A thumb paddle on a micropipette throws off the used tip, hundreds of times a day. Design the soft surface for the thumb. Positions are measured from the axis of the rod under the paddle.

- The paddle's top is an oval, 14.6 mm wide and 22.6 mm long, centred 4 mm behind the axis. It rises 6° toward the back. The paddle is 2 mm thick. Its front is hollowed to a 10.9 mm radius, centred 15.4 mm in front of the axis, to clear the handle.
- Two 1.4 mm holes go through the paddle, 5.8 and 11 mm behind the axis. Each opens into a 2.3 mm recess underneath, 1.45 mm below the top.
- The thumb is gloved, and may push with 30 N.
- The pad is wiped with 70% ethanol and autoclaved at 121 °C on the pipette.
- Assembly is by hand, without glue, for 20,000 pipettes a year with one pad each.

Silicone is soft under the thumb, grips a glove and stands both steam and ethanol. The pad is compression moulded in one piece with its fixings, since glue is ruled out.

Two 1.4 mm pegs fill the paddle's holes. Each ends in a barb 2.1 mm across, which stands 0.35 mm a side beyond the hole once it is through. The barb tapers to 1 mm at its tip, so it starts easily in the hole. Peg and barb together are only 2.25 mm long, so even a seated barb stands just 0.25 mm out of the 2 mm paddle, and one that is just entering the hole offers nothing to grip from below. Each barb therefore has a tail on its tip, 1 mm thick and 10 mm long, which hangs 8 mm out of the paddle when the barb reaches the hole. The barb is wetted with ethanol and pulled through by its tail, before the paddle goes on the pipette. The tail is then cut off flush with the paddle's underside, so that no stub hits the handle at the end of the stroke. The cut takes 0.25 mm off the barb's tip and leaves its 2.1 mm shoulder whole. Two pegs also stop the pad from turning. The rubber is soft enough for the barbs to strip out of the mould without slides.

The pad follows the paddle's outline 0.8 mm inside its edge, hollow front included, so it doesn't use up the clearance to the handle. It is 1.2 mm thick, and its underside has the paddle's 6° slope so that it lies flat. The top edge is rounded by 0.7 mm, which leaves no sharp rim for the thumb to catch.

CAD program (FreeCAD, mm):

```python
"""Ejector pad, as moulded. Two barbed pegs are pulled through the paddle by their tails, which are then cut off."""

import FreeCAD as App
import Part
from FreeCAD import Vector
from math import cos, pi, radians, sin, tan

EJECTOR_Y = 15.4
PADDLE_T = 2
PADDLE_TILT = 6
PAD_T, PAD_INSET, PAD_PEG_R, PAD_BARB_R = 1.2, 0.8, 0.7, 1.05
PAD_TAIL_R, PAD_TAIL_L = 0.5, 10  # cut off flush with the paddle's underside after fitting
PAD_SEATS = [Vector(0, y, y * tan(radians(PADDLE_TILT)) + 0.55) for y in (5.8, 11)]  # of the pad's barbs
PADDLE_W, PADDLE_L, PADDLE_Y = 14.6, 22.6, 4  # an oval, and its middle behind the rod
PADDLE_RELIEF = 10.9  # radius about the plunger


def paddle_outline(inset, height):
    a, b = PADDLE_W / 2 - inset, PADDLE_L / 2 - inset
    middle = Vector(0, PADDLE_Y, 0)
    oval = Part.Ellipse(middle + Vector(0, b, 0), middle + Vector(a, 0, 0), middle)
    plunger = Vector(0, -EJECTOR_Y, 0)
    relief = PADDLE_RELIEF + inset  # clear of the handle cap
    corner_r = 1

    # The corner's arc touches the oval from inside and the relief from outside.
    # Bisect for its touching point, from the oval's side to its low end.
    low, high = pi / 2, pi
    for _ in range(60):
        u = (low + high) / 2
        on_oval = oval.value(u)
        inward = Vector(-sin(u) / a, -cos(u) / b, 0).normalize()
        centre = on_oval + inward * corner_r
        if centre.distanceToPoint(plunger) > relief + corner_r:
            low = u
        else:
            high = u
    on_relief = plunger + (centre - plunger).normalize() * relief
    outward = (on_oval + on_relief - centre * 2).normalize()

    side = oval.toShape(0, u)
    corner = Part.Arc(on_oval, centre + outward * corner_r, on_relief).toShape()
    hollow = Part.Arc(
        on_relief,
        plunger + Vector(0, relief, 0),
        Vector(-on_relief.x, on_relief.y, 0),
    ).toShape()
    left_corner, left_side = [e.mirror(Vector(0, 0, 0), Vector(1, 0, 0)) for e in (corner, side)]

    outline = Part.Face(Part.Wire([side, corner, hollow, left_corner, left_side]))
    outline.Placement = App.Placement(
        Vector(0, 0, height), App.Rotation(Vector(1, 0, 0), PADDLE_TILT)
    )
    return outline


pad = paddle_outline(PAD_INSET, PADDLE_T).extrude(Vector(0, 0, PAD_T))
top = max(pad.Faces, key=lambda f: f.CenterOfMass.z)
pad = pad.makeFillet(0.7, top.Edges)

pegs = []
for seat in PAD_SEATS:
    pegs.append(Part.makeCylinder(PAD_PEG_R, PADDLE_T, seat))
    pegs.append(Part.makeCone(PAD_TAIL_R, PAD_BARB_R, 0.8, seat - Vector(0, 0, 0.8)))
    pegs.append(Part.makeCylinder(PAD_TAIL_R, PAD_TAIL_L, seat - Vector(0, 0, 0.8 + PAD_TAIL_L)))

result = pad.multiFuse(pegs)
Part.show(result)
```
